If the helicopter rocks back on its skids, something must touch the ground before the tail rotor does.

Datum: a point on the tail tube's axis, 393 mm above the ground. Straight below it, a clamp has an M6 thread, from 20 to 27 mm under the axis, with a flat lower face. The rotor's centre is 50 mm behind the datum, at the same height; its radius is 200 mm, and its disc stands upright, 76 mm to the right. The skids' rear ends, on which the machine rocks, are 1,090 mm ahead of the datum.

Count on a bump of 60 N upwards at the lowest point, again and again, without a lasting bend. Weight this far back is unwelcome. Wet grass, mud and pesticide. 200 a year.

Rocking back, the rotor would touch at about 9.5°, so the guard has to touch earlier. A single bent rod of 6.35 mm does it: 58 mm straight down, a 40° bend aft at 60 mm radius, then 152 mm straight. Its tip is about 158 mm above the ground and 112 mm behind the clamp, and it touches at 7.5°.

The top 12 mm is threaded M6. That fills the clamp's thread and leaves room for a thin lock nut, which also fixes the rod's direction.

The thread is the weakest section: 60 N × 112 mm on a 4.8 mm core gives about 620 MPa. Mild steel would bend at a third of the load. So the rod is 42CrMo4, threaded and bent soft, then hardened to 44 HRC, at which it springs back. Paint keeps the rust off.

CAD program (build123d, mm):

```python
"""Tail guard. The origin is the rod's threaded end, 20.3 mm straight below the datum; x points down, y aft."""

import math
from build123d import *

GUARD_D, GUARD_DROP, GUARD_BEND, GUARD_R, GUARD_TIP = 6.35, 58, 40, 60, 152
X = Vector(1, 0, 0)
Z = Vector(0, 0, 1)


def bent_path(start, heading, moves):
    """A bender's path in the XY plane: a number is a feed, (angle, radius) a bend to the left."""
    at, way, edges = Vector(start), Vector(heading), []
    for move in moves:
        if isinstance(move, tuple):
            angle, radius = move
            out = way.cross(Z) * math.copysign(radius, angle)
            edges.append(Edge.make_three_point_arc(at, *(at - out + out.rotate(Axis.Z, angle * f) for f in (0.5, 1))))
            way = way.rotate(Axis.Z, angle)
        else:
            edges.append(Edge.make_line(at, at + way * move))
        at = edges[-1].position_at(1)
    return Wire(edges)


GUARD_MOVES = [GUARD_DROP, (GUARD_BEND, GUARD_R), GUARD_TIP]
GUARD_THREAD = 12


def bent_tube(start, heading, moves, d, wall=0):
    path = bent_path(start, heading, moves)
    with BuildPart() as tube:
        with BuildSketch(Plane(start, x_dir=Z, z_dir=heading)):
            Circle(d / 2)
            if wall:
                Circle(d / 2 - wall, mode=Mode.SUBTRACT)
        sweep(path=path)
    return tube.part


with BuildPart() as guard:
    add(bent_tube((0, 0, 0), X, GUARD_MOVES, GUARD_D))
    with BuildSketch(Plane.YZ):
        Circle(GUARD_D)
        Circle(3, mode=Mode.SUBTRACT)
    extrude(amount=GUARD_THREAD, mode=Mode.SUBTRACT)

result = guard.part
```
